This plate carries a gripper's magnets and moves up and down in a box 510 mm square inside. From its centre it takes disc magnets, 10 mm thick, on a 14 × 14 grid at 33.75 mm: the middle 6 × 6 are 18 mm across, the rest 12 mm. A few may shift by up to 4 mm each way. Four bush holders, 22.06 mm across and 25 mm long, are pressed in 135 mm out on the centre lines; 16 mm rods pass through them. Fixed hexagonal posts, 9.24 mm over corners, pass at (±124, ±124) mm and 67.5 mm out on the centre lines. In the middle a coupling has a 27.96 mm pilot and four M4 screws on a 44 mm circle. The magnets pull down with 750 N, or 375 N at 96 mm off centre. A face sheet lies as near as 0.9 mm below, and each millimetre between magnet and part costs a quarter of the pull. Make 150 a year, light enough for an air cylinder to lift.

Flatness and mass decide the stock: stress-relieved 6061-T6 precision plate, 12 mm thick, whose faces stay as bought. All seats open upward, so one milling set-up cuts them.

The magnet pockets have 0.2 mm of play and are 11.4 mm deep. Their 0.6 mm floor keeps a magnet from dropping onto the face even if its glue fails, and costs about a sixth of the pull.

The holders' seats are 22 H7 and 11 mm deep. A 1 mm lip with a 17 mm hole stops the holder and lets the rod through. Posts pass through 12 mm holes, with 1.4 mm all round.

On the diagonals eight magnets leave the grid. The inner four move out by 2 mm each way, which leaves 3.6 mm instead of 0.8 mm to the coupling's bore. Four more move in by 4 mm each way; on the grid they would cut into the post holes. The plate is 460 mm square, 4.5 mm past the outer pockets.

The model, in build123d:

```python
"""Carrier. Stress-relieved precision plate, flat within 0.2; full pull and its weight dish it by 0.2 at the corners. The underside is on z = 0."""

import math
from build123d import *

LEAD_IN = 0.5  # chamfer on the coupling's bore and the holders' seats
TAP_DRILL = {3: 2.5, 4: 3.3, 6: 5, 8: 6.8}
SCREW = 4
POST_SQUARE = 248
POST_HOLE = 12  # where a post passes the carrier
BOSS_OUT = 135
MAGNET_PITCH = BOSS_OUT / 4  # each guide stands amid four magnets
MAGNET_ROWS, MAGNET_D = 14, 12
CENTRE_ROWS, CENTRE_MAGNET_D = 6, 18  # larger magnets round the tool point, for compact parts
MAGNET_PLAY = 0.2
MAGNET_MOVED = {0.5: 2, 3.5: -4}  # on the diagonals, so many pitches out, a magnet makes room for the coupling or a post
CARRIER_W, CARRIER_T, CARRIER_R = 460, 12, 10
CARRIER_FLOOR = 0.6  # under each magnet, so that none can touch the face or fall out
POCKET_LEAD = 0.3
BUSH_LIP_D, BUSH_LIP = 17, 1  # the shoulder in the carrier that a bush and its holder are pressed to
HOLDER_D = 22
COUPLING_CIRCLE = 44
COUPLING_SCREWS = 4
COUPLING_PILOT_D = 28
COUPLING_THREAD, COUPLING_DRILL = 9.2, 10.4  # in the carrier


def ring_of(radius, count, start=0, about=(0, 0)):
    """Points evenly spaced on a circle."""
    turns = [math.radians(start + 360 * k / count) for k in range(count)]
    return [(about[0] + radius * math.cos(t), about[1] + radius * math.sin(t)) for t in turns]


def square_of(side):
    """The corners of a square about the origin."""
    return [(x * side / 2, y * side / 2) for x, y in ((1, 1), (-1, 1), (-1, -1), (1, -1))]


def at_height(points, z):
    return [(x, y, z) for x, y in points]


def magnet_places(centre):
    """The places of the centre magnets, or of the others; to and fro, row by row."""
    line = [k - (MAGNET_ROWS - 1) / 2 for k in range(MAGNET_ROWS)]
    cells = [(i, j) for row, j in enumerate(line) for i in line[::(-1) ** row] if (max(abs(i), abs(j)) < CENTRE_ROWS / 2) == centre]
    moves = [MAGNET_MOVED.get(abs(i), 0) if abs(i) == abs(j) else 0 for i, j in cells]
    return [tuple(math.copysign(abs(k) * MAGNET_PITCH + move, k) for k in cell) for cell, move in zip(cells, moves)]


POST_SCREW_XY = square_of(POST_SQUARE)
POST_XY = POST_SCREW_XY + ring_of(2 * MAGNET_PITCH, 4)  # the inner four only bear on the lid, and back the face when a load is stripped off
BOSS_XY = ring_of(BOSS_OUT, 4)  # right, rear, left, front
COUPLING_SCREW_XY = ring_of(COUPLING_CIRCLE / 2, COUPLING_SCREWS)
MAGNET_XY, CENTRE_MAGNET_XY = magnet_places(centre=False), magnet_places(centre=True)

with BuildPart() as carrier:
    with BuildSketch():
        RectangleRounded(CARRIER_W, CARRIER_W, CARRIER_R)
    extrude(amount=CARRIER_T)
    with Locations((0, 0, CARRIER_T)):
        CounterSinkHole(COUPLING_PILOT_D / 2, COUPLING_PILOT_D / 2 + LEAD_IN, counter_sink_angle=90)
    with Locations(*at_height(BOSS_XY, CARRIER_T)):
        CounterSinkHole(HOLDER_D / 2, HOLDER_D / 2 + LEAD_IN, CARRIER_T - BUSH_LIP, 90)  # 22 H7 for the bush holder
        Hole(BUSH_LIP_D / 2)
    with Locations(*at_height(POST_XY, CARRIER_T)):
        Hole(POST_HOLE / 2)
    with Locations(*at_height(COUPLING_SCREW_XY, CARRIER_T)):
        Hole(SCREW / 2, COUPLING_THREAD)
        Hole(TAP_DRILL[SCREW] / 2, COUPLING_DRILL)
    for places, diameter in ((MAGNET_XY, MAGNET_D + MAGNET_PLAY), (CENTRE_MAGNET_XY, CENTRE_MAGNET_D + MAGNET_PLAY)):
        with Locations(*at_height(places, CARRIER_T)):
            CounterSinkHole(diameter / 2, diameter / 2 + POCKET_LEAD, CARRIER_T - CARRIER_FLOOR, 90)

result = carrier.part
```
